Four of these cross the floor of a robot tub, 400 a year in all, to stiffen it and keep two batteries from sliding. From the middle of the floor's upper face, the side walls are at x = ±183.24, and the floor has slots of 30.6 x 5.36 mm at x = ±140. Weld beads run along the corners between floor and walls. Each battery weighs 11.2 kg and pushes with 2 g in a bump. If someone lays it in on its wrong side, its live terminals face the part at x = ±84, 24 mm above the floor, with a radius of 10 mm over their boots. Cable clips that grip plates of 3 to 6 mm sit on the top edge at x = ±133. The tub is open to rain.

A battery pushes with 11.2 x 9.81 x 2 = 220 N, low down, so a rib 25 mm high is enough to stop it. It is laser-cut from aluminium 5052, 4.76 mm thick, which fits the floor's slots with 0.3 mm play a side, suits the clips and welds to the tub.

The rib spans the full 366.5 mm between the walls, so its ends can be welded there too. Two tabs, 30 mm long and as deep as the plate is thick, set its place without a jig. The lower corners are cut off by 8 mm to clear the weld beads. At x = ±84 the top edge has notches 44 mm wide and 14 mm deep. They bring the metal down to 11 mm above the floor, 3 mm below a booted terminal, so that a wrongly laid battery doesn't short on it.

The model, in OpenSCAD:

```openscad
// Cross rib, drawn lying flat: y is the height above the floor's upper face, z runs through the plate.
//
// Stiffens the floor and keeps a battery from sliding; the corners clear the wall's weld.

$fn = 96;

TUB_HALF_W = 188;
PLATE_T = 4.76;
INSIDE_HALF_W = TUB_HALF_W - PLATE_T;
PAN_T = PLATE_T;
TAB_L = 30;
RIB_H = 25;
RIB_TAB_X = 140;
RIB_NOTCH_W = 44;  // clears the terminals of a battery laid on its wrong side
RIB_NOTCH_DEEP = 14;
RIB_NOTCH_R = 10;
RIB_CHAMFER = 8;
TERMINAL_X = 84;
eps = 0.01;

module rectangle_rounded(w, h, r) {
    offset(r = r)
        square([w - 2 * r, h - 2 * r], center = true);
}

module outline() {
    difference() {
        polygon([
            [-INSIDE_HALF_W + RIB_CHAMFER, 0],
            [INSIDE_HALF_W - RIB_CHAMFER, 0],
            [INSIDE_HALF_W, RIB_CHAMFER],
            [INSIDE_HALF_W, RIB_H],
            [-INSIDE_HALF_W, RIB_H],
            [-INSIDE_HALF_W, RIB_CHAMFER]
        ]);
        for (x = [-TERMINAL_X, TERMINAL_X])
            translate([x, RIB_H])
                rectangle_rounded(RIB_NOTCH_W, 2 * RIB_NOTCH_DEEP, RIB_NOTCH_R);
    }
    for (x = [-RIB_TAB_X, RIB_TAB_X])
        translate([x - TAB_L / 2, -PAN_T])
            square([TAB_L, PAN_T + eps]);
}

linear_extrude(height = PAN_T)
    outline();
```
